Fifteen lit bars on a wall charger tell a driver in the car its state, and an opaque ring must frame them so that each reads as a separate bar. From the ring's axis and the lid's flat face, a translucent diffuser fills 57.5 to 83.3 mm radius up to 7 mm, and its bars stand on up to 9 mm; they run from 59.5 to 82.5 mm radius at 24° pitch, lean 25° from radial at 71 mm radius, with their outer ends turned clockwise seen from the front, and widen outward from about 4.8 to 7 mm. The lid's face reaches out to 85.5 mm radius, a holster of 56.1 mm radius passes through the middle with a lip above 9.4 mm reaching to 57.5 mm, and a trim ring covers everything beyond 84.3 mm; 20,000 a year, outdoors at -25 to 40 °C.

Light may leave only through the bars, so the mask is black PC, injection moulded with all fifteen openings in place.

It is a plate 2 mm thick lying on the diffuser, the same height as the bars, so they finish flush with its face. Each opening is 0.1 mm larger all round than its bar. That is enough to assemble fifteen bars at once and too little to show as a bright outline. Bands 2.9 mm wide remain inside and outside the openings and tie the plate together.

At the outer edge a skirt runs 7 mm down from the plate to the lid. It stops light escaping sideways from the diffuser, clears it by 0.5 mm, and gives a foot 1.9 mm wide, of which 1.7 mm stands on the lid and takes the adhesive; the last 0.2 mm overhangs the lid's edge. The inner edge needs no skirt, because the diffuser supports it. It ends at 56.5 mm radius, 0.4 mm from the holster and hidden under the holster's lip.

CAD program (build123d, mm):

```python
"""Light mask. z points outward along the ring's axis; the lid's flat face is at z = 133."""

from build123d import *

SEAT_Z = 142
BARS, BAR_START, BAR_SLANT, BAR_R, BAR_SPAN, BAR_WIDTHS = 15, 9.5, -25, 71, (59.5, 82.5), (4.4, 7.4)
DISH_R = 57.5
DRUM_Z = 133
DRUM_R = 85.5
CUT = Mode.SUBTRACT


def prism(sketch, z0, z1, taper=0, mode=Mode.ADD, end_r=0):
    """Extrudes a sketch from z0 to z1, narrowing by the draft; end_r rounds its far end."""
    with BuildPart() as block:
        extrude(sketch.moved(Pos(0, 0, z0)).faces(), z1 - z0, dir=(0, 0, 1))
        if taper:
            draft(block.faces().filter_by(Axis.Z, reverse=True), Plane((0, 0, z0), z_dir=(0, 0, z1 - z0)), taper)
        if end_r:
            fillet(level(block, z1).edges(), end_r)
    add(block.part, mode=mode)


def level(piece, z):
    """The largest flat face at a height."""
    return piece.faces().filter_by(Plane.XY).filter_by_position(Axis.Z, z - 0.01, z + 0.01).sort_by(SortBy.AREA)[-1]


def turned(*points, mode=Mode.ADD):
    """Revolves a profile of (r, z) points."""
    with BuildSketch(Plane.XZ) as profile:
        Polygon(*points, align=None)
    return revolve(profile.sketch.faces(), Axis.Z, mode=mode)


def annulus(inner, outer):
    with BuildSketch() as ring:
        Circle(outer)
        if inner:
            Circle(inner, mode=CUT)
    return ring.sketch


def light_bars(grow=0):
    inner, outer = (w / 2 + grow for w in BAR_WIDTHS)
    with BuildSketch() as bars:
        with PolarLocations(BAR_R, BARS, BAR_START):
            Polygon((-17, -inner), (17, -outer), (17, outer), (-17, inner), align=None, rotation=BAR_SLANT)
        add(annulus(BAR_SPAN[0] - grow, BAR_SPAN[1] + grow), mode=Mode.INTERSECT)
    return bars.sketch


with BuildPart() as mask:
    turned((DISH_R - 1, SEAT_Z), (DISH_R - 1, SEAT_Z - 2), (DRUM_R - 1.9, SEAT_Z - 2), (DRUM_R - 1.7, DRUM_Z), (DRUM_R + 0.2, DRUM_Z), (DRUM_R, SEAT_Z))
    prism(light_bars(0.1), SEAT_Z - 2, SEAT_Z, mode=CUT)

result = mask.part
```
